We need the cover for a toy quadcopter's electronics, which also passes the user's press to the power switch. Datum: the deck's top face at the aircraft's centre, tail toward +y.

- Guard rings are centred at x, y = ±46.5 mm. Their backs are round: radius 5 about a circle of radius 36 at z = 0.
- The frame has sockets 3.0 mm wide and 1 mm deep, with 1.6 mm holes open from below. Their floors are at (±22, 0, 0), (0, −32, 0) and (0, 36, 9).
- The switch plunger ends at (0, 7.2, 7.2) and takes 1.6 N over 0.25 mm.
- A battery connector, 6.4 by 3.6 mm, has its top at (0, −20.35, −4.7) and must not rise. It stands in a shaft that is open at the deck, 9.1 mm wide, from y = −22.5 to −18.15. Its two leads, 1.2 mm thick, rise at x = ±1.
- Plugs reach z = 5.9, and an antenna behind the switch 12.2.

Stay below z = 23. The aircraft, up to 95 g, will land on its back. Build 200,000 a year; moulds open straight.

The cover must clear the electronics, fit between four rings and survive landings on its back. I mould it in ABS with a 1 mm skin, about 88 by 54 mm and 17.5 mm high above its rim. Its flanks are hollowed to follow the rings at 0.15 mm.

A separate button would need a guide and another mould, so the button is a tab of the skin. It is an 8 mm disc on a 4.2 mm neck, cut free by a 0.45 mm slit. Its face lies 0.35 mm under the crown, which takes the landing. A cross-shaped stem ends 0.2 mm above the plunger, so tolerances don't keep the switch pressed.

Four 2.8 mm bosses enter the sockets and take 1.4 mm tapping screws from below. They are cored up toward the skin against sink marks. Two legs end 0.1 mm above the battery connector and keep it down. Everything draws along z, and the two mould halves meet in the button's slit.

CAD program (build123d, mm):

```python
"""Canopy. The deck's top face, z = 0 in the brief, lies at z = 27 here; x and y are the brief's."""

import math
from bisect import bisect
from functools import cache
from itertools import accumulate
from build123d import *

ROTOR_AT = 46.5  # half the side of the rotor square
ROTORS = {"front left": (1, -1, 150, 43), "front right": (-1, -1, 30, 39), "rear right": (-1, 1, 330, 40), "rear left": (1, 1, 210, 49)}
DRAFT = 1
LEAN = math.tan(math.radians(DRAFT))
LEAD_IN = 0.3
SLIP = 0.1  # gap between the legs and the battery connector
PILOT_D = 1.1
BOSS_D = 2.8
PILOT_DEPTH = 4.8
RING_OUT = 41
SEAM_Z = 27
RING_TOP = 32
COVER_R = RING_TOP - SEAM_Z
SKIN = 1
HULL = [(-41.3, 3.5, 1.8, 3), (-40.5, 6.5, 3.1, 3), (-38.5, 8.8, 4.6, 3), (-35, 10.6, 6, 3.2), (-30, 13.6, 7.3, 3.6), (-25, 17.2, 8.4, 3.8),
        (-20, 21.4, 9.6, 3.4), (-15, 24.8, 11, 2.7), (-9, 26.7, 12.8, 2.2), (0, 27.2, 14.9, 1.9), (9, 26.7, 16, 1.8), (15, 24.2, 16.4, 2),
        (20, 20, 16.5, 2.5), (25, 16, 16.6, 3.1), (30, 13.1, 16.6, 3.7), (35, 11, 16.6, 4), (40, 9.6, 16.5, 4.2), (43.5, 8.8, 15.8, 4.2),
        (45.4, 8, 12, 4), (46.3, 6.8, 7, 3.5), (46.8, 5.2, 2.5, 3)]
COCKPIT, COCKPIT_BLEND = [(-20, 10, 2), (-15, 11, 2.2), (-9, 11.5, 2), (0, 12, 1.4), (9, 12, 1), (16, 10, 0.5), (24, 8, 0)], 5
CREST = [(13, 4, 0), (19, 3.8, 0.6), (24, 3.6, 0.9), (38, 3.4, 0.9), (41, 3.4, 0)]
RING_GAP = 0.15
SHOULDER_AT, SHOULDER_W, SHOULDER_RISE = 0.3, 6, 0.5  # a light crease runs along each shoulder, this share of the way over the hull
BUTTON_Y, BUTTON_D, BUTTON_TOP, BUTTON_SLOPE, BUTTON_T = 9.5, 8, 43.65, 3.5, 1.15
SLIT_W, NECK_W, NECK_ROOT = 0.45, 4.2, 15.5
STEM_Y, STEM_W, STEM_GAP = 7.2, 2.6, 0.2
TOWER_Y, TOWER_TOP = 36, 36
CANOPY_SCREWS = [(22, 0, SEAM_Z), (-22, 0, SEAM_Z), (0, -32, SEAM_Z), (0, TOWER_Y, TOWER_TOP)]
CANOPY_PILOTS = (5.6, 5.6, 5.6, 7.2)
BOARD_T = 0.8
BOARD_Z = 26.4
BOARD_TOP = BOARD_Z + BOARD_T
PLUNGER_TOP = 7
STEM_FOOT = BOARD_TOP + PLUNGER_TOP + STEM_GAP
PACK_NOSE = -18.5
TONGUE_T = 1.1
JACK_W = 6.4
HEADER_Y, HEADER_L, HEADER_TOP = PACK_NOSE - 0.05, 3.6, 22.3


def pod_place(name):
    """A rotor's axis, with x pointing inward over the aircraft."""
    sx, sy, bearing, _ = ROTORS[name]
    return Location((sx * ROTOR_AT, sy * ROTOR_AT, 0), (0, 0, bearing))


def peg(d, z0, z1, x=0, y=0):
    """A round feature, d across at z0, that narrows by the draft toward z1."""
    return Solid.make_cone(d / 2, d / 2 - abs(z1 - z0) * LEAN, abs(z1 - z0), Plane((x, y, z0), x_dir=(0, 1, 0), z_dir=(0, 0, z1 - z0)))


def stub(d, z0, z1, x=0, y=0):
    """The same, d across at its narrow end z0."""
    return peg(d + 2 * abs(z1 - z0) * LEAN, z1, z0, x, y)


def bore(d, z0, z1, x=0, y=0, lead=LEAD_IN):
    """A straight hole from its mouth at z0, with a lead-in."""
    way = math.copysign(1, z1 - z0)
    with BuildPart(mode=Mode.PRIVATE) as hole:
        with BuildSketch(Plane.XZ):
            Polygon((0, z0), (d / 2 + lead, z0), (d / 2, z0 + way * lead), (d / 2, z1), (0, z1), align=None)
        revolve(axis=Axis.Z)
    return hole.part.moved(Pos(x, y))


def rib(x0, x1, width, z0, z1):
    """A straight rib along x that narrows by the draft from z0 to z1."""
    inset = abs(z1 - z0) * LEAN
    return Solid.make_loft([Wire.make_polygon([(x0 + k, k - width / 2, z), (x1 - k, k - width / 2, z), (x1 - k, width / 2 - k, z), (x0 + k, width / 2 - k, z)])
                            for z, k in ((z0, 0), (z1, inset))], ruled=True)


HULL_SECTIONS, ARCH_POINTS = 56, 50


def eased(rows, count):
    """Rows at even steps, on curves that pass through the given ones and never overshoot them."""
    steps = [math.dist(a[:3], b[:3]) for a, b in zip(rows, rows[1:])]
    rates = [[(v - u) / h for u, v in zip(a, b)] for a, b, h in zip(rows, rows[1:], steps)]
    slopes = [rates[0], *([2 * p * q / (p + q) if p * q > 0 else 0 for p, q in zip(a, b)] for a, b in zip(rates, rates[1:])), rates[-1]]
    out = []
    for i in range(count):
        s, k = i * sum(steps) / (count - 1), 0
        while k < len(steps) - 1 and s > steps[k]:
            s, k = s - steps[k], k + 1
        t, h = s / steps[k], steps[k]
        out.append([(1 + 2 * t) * (1 - t) ** 2 * a + t * (1 - t) ** 2 * h * p + t * t * (3 - 2 * t) * b + t * t * (t - 1) * h * q
                    for a, b, p, q in zip(rows[k], rows[k + 1], slopes[k], slopes[k + 1])])
    return out


def arch(y, half, z0, z1, fullness):
    """Evenly spaced points over one section, whose feet lean in by three times the draft."""
    turns = [k * math.pi / 400 for k in range(401)]
    rises = [abs(math.sin(t)) ** (2 / fullness) if 0 < k < 400 else 0 for k, t in enumerate(turns)]
    fine = [Vector((half - 3 * LEAN * (z1 - z0) * r) * math.copysign(abs(math.cos(t)) ** (2 / fullness), math.cos(t)), y, z0 + (z1 - z0) * r) for t, r in zip(turns, rises)]
    run = [0, *accumulate((b - a).length for a, b in zip(fine, fine[1:]))]
    spots = [(bisect(run, s := run[-1] * k / ARCH_POINTS) - 1, s) for k in range(1, ARCH_POINTS)]
    return [fine[0], *(fine[i] + (fine[i + 1] - fine[i]) * ((s - run[i]) / (run[i + 1] - run[i])) for i, s in spots), fine[-1]]


def row_at(rows, y):
    """Half width and rise at y, on straight lines between the rows and level beyond their ends."""
    k = min(max(bisect([row[0] for row in rows], y), 1), len(rows) - 1)
    t = min(max((y - rows[k - 1][0]) / (rows[k][0] - rows[k - 1][0]), 0), 1)
    return [a + (b - a) * t for a, b in zip(rows[k - 1][1:], rows[k][1:])]


def relief(x, y):
    """How far cockpit and crest stand above the hull."""
    half, rise = row_at(COCKPIT, y)
    inside = half - math.hypot(x, min(y - COCKPIT[0][0], 0))
    t = min(max(inside / COCKPIT_BLEND, 0), 1)
    cockpit = rise * t * t * (3 - 2 * t) * (1 - 0.2 * (1 - inside / half) ** 2)
    half, rise = row_at(CREST, y)
    return cockpit + rise * max(1 - abs(x) / half, 0) ** 1.3


@cache
def canopy_body(wall=0.0):
    """The hull with its cockpit, crest and creases, or the room that lies wall inside it; both reach below the rim."""
    hull = [arch(y, half, SEAM_Z - 0.3, SEAM_Z + high, n) for y, half, high, n in eased(HULL, HULL_SECTIONS)]
    near = lambda items, k: (items[max(k - 1, 0)], items[min(k + 1, len(items) - 1)])
    inward = lambda net, i, j: (near(net[i], j)[1] - near(net[i], j)[0]).cross(near(net, i)[1][j] - near(net, i)[0][j]).normalized()
    shoulder = round(SHOULDER_AT * ARCH_POINTS)
    crease = lambda i, j: math.sin(math.pi * i / (HULL_SECTIONS - 1)) * max(1 - (hull[i][min(j, ARCH_POINTS - j)] - hull[i][shoulder]).length / SHOULDER_W, 0) ** 2
    arches = [[p - inward(hull, i, j) * (SHOULDER_RISE * crease(i, j)) + Vector(0, 0, relief(p.X, p.Y)) for j, p in enumerate(points)] for i, points in enumerate(hull)]
    breaks = [0, shoulder, ARCH_POINTS // 2, ARCH_POINTS - shoulder, ARCH_POINTS]
    if wall:
        plain = [[p + Vector(0, 0, relief(p.X, p.Y)) for p in points] for points in hull]
        arches = [[plain[i][j] + inward(plain, i, j) * wall for j in range(0, ARCH_POINTS + 1, 2)] for i in range(1, HULL_SECTIONS - 1)]
        for points in (arches[0], arches[-1]):
            points[:] = [Vector(p.X, points[len(points) // 2].Y, p.Z) for p in points]
        breaks = [0, ARCH_POINTS // 2]
    sections = []
    for points in arches:
        closing = [points[-1], *[p - Vector(0, 0, 1.5) for p in (points[-1], points[0])], points[0]]
        curves = [Edge.make_spline(points[a:b + 1], parameters=list(range(b + 1 - a))) for a, b in zip(breaks, breaks[1:])]
        sections.append(Wire([*curves, *(Edge.make_line(a, b) for a, b in zip(closing, closing[1:]))]))
    return Solid.make_loft(sections)


@cache
def ring_clearance():
    """What the canopy leaves free round the four ring covers."""
    with BuildPart() as free:
        with BuildSketch(Plane.XZ):
            with BuildLine():
                centre, r = RING_OUT - COVER_R, COVER_R + RING_GAP
                Polyline((centre, SEAM_Z + r), (centre - 3, SEAM_Z + r), (centre - 3, SEAM_Z - 3), (centre + r, SEAM_Z - 3), (centre + r, SEAM_Z))
                RadiusArc((centre + r, SEAM_Z), (centre, SEAM_Z + r), -r)
            make_face()
        revolve(axis=Axis.Z)
    return [free.part.moved(pod_place(name) * Rot(0, 0, 180)) for name in ROTORS]


@cache
def canopy_fittings():
    """Screw bosses, cored up to the skin against sink marks, and two legs that keep the battery header down"""
    inside = canopy_body(SKIN / 2)
    bosses = [(stub(BOSS_D, z, z + 9, x, y) & inside) - [bore(PILOT_D, z, z + PILOT_DEPTH, x, y, 0.2), peg(PILOT_D, z + PILOT_DEPTH, z + depth, x, y)]
              for (x, y, z), depth in zip(CANOPY_SCREWS, CANOPY_PILOTS)]
    leg = rib(-HEADER_L / 2 + 0.3, HEADER_L / 2 - 0.3, 1.6, BUTTON_TOP - 3, HEADER_TOP + SLIP).rotate(Axis.Z, 90)
    legs = [leg.moved(Pos(side * (JACK_W / 2 - 0.4), HEADER_Y - HEADER_L / 2)) for side in (1, -1)]
    return [*bosses, *[(leg & inside) + leg.split(Plane.XY.offset(SEAM_Z), Keep.BOTTOM) for leg in legs]]


def keyhole(grow, end):
    """The button and its neck in plan, grown all round."""
    with BuildSketch(mode=Mode.PRIVATE) as plan:
        with Locations((0, BUTTON_Y)):
            Circle(BUTTON_D / 2 + grow)
            Rectangle(NECK_W + 2 * grow, end - BUTTON_Y, align=(Align.CENTER, Align.MIN))
        fillet(plan.vertices().filter_by_position(Axis.Y, BUTTON_Y + 1, BUTTON_Y + BUTTON_D / 2), 1 - grow)
    return plan.sketch


@cache
def make_canopy():
    face = Plane(Location((0, BUTTON_Y, BUTTON_TOP), (BUTTON_SLOPE, 0, 0)))
    with BuildPart() as canopy:
        add(canopy_body())
        add(canopy_body(SKIN), mode=Mode.SUBTRACT)
        split(bisect_by=Plane.XY.offset(SEAM_Z))
        add(ring_clearance(), mode=Mode.SUBTRACT)
        add(canopy_fittings())
        # The button is sunk, so that the crown takes a landing on the back
        with BuildSketch(face.offset(-BUTTON_T)):
            Circle((BUTTON_D + SLIT_W) / 2)
        extrude(amount=SKIN / 2 + 0.2)
        with BuildSketch(face):
            Circle((BUTTON_D + SLIT_W) / 2 - 0.1)
        extrude(amount=SKIN, mode=Mode.SUBTRACT)
        # The slit ends round. The neck takes 1.5 N and 25 MPa to bend, so the button clicks at about 3.5 N
        with BuildSketch(Plane.XY.offset(BUTTON_TOP - 3)) as slit:
            add(keyhole(SLIT_W, NECK_ROOT))
            add(keyhole(0, NECK_ROOT + 1), mode=Mode.SUBTRACT)
            fillet(slit.vertices().group_by(Axis.Y)[-1], 0.2)
        extrude(amount=5, mode=Mode.SUBTRACT)
        # Its cross-shaped stem stands clear of the switch, so that no tolerance keeps that pressed
        add([rib(-STEM_W / 2, STEM_W / 2, TONGUE_T + 0.1, BUTTON_TOP - 0.7, STEM_FOOT).rotate(Axis.Z, turn).moved(Pos(0, STEM_Y)) for turn in (0, 90)])
    return canopy.part


result = make_canopy()
```
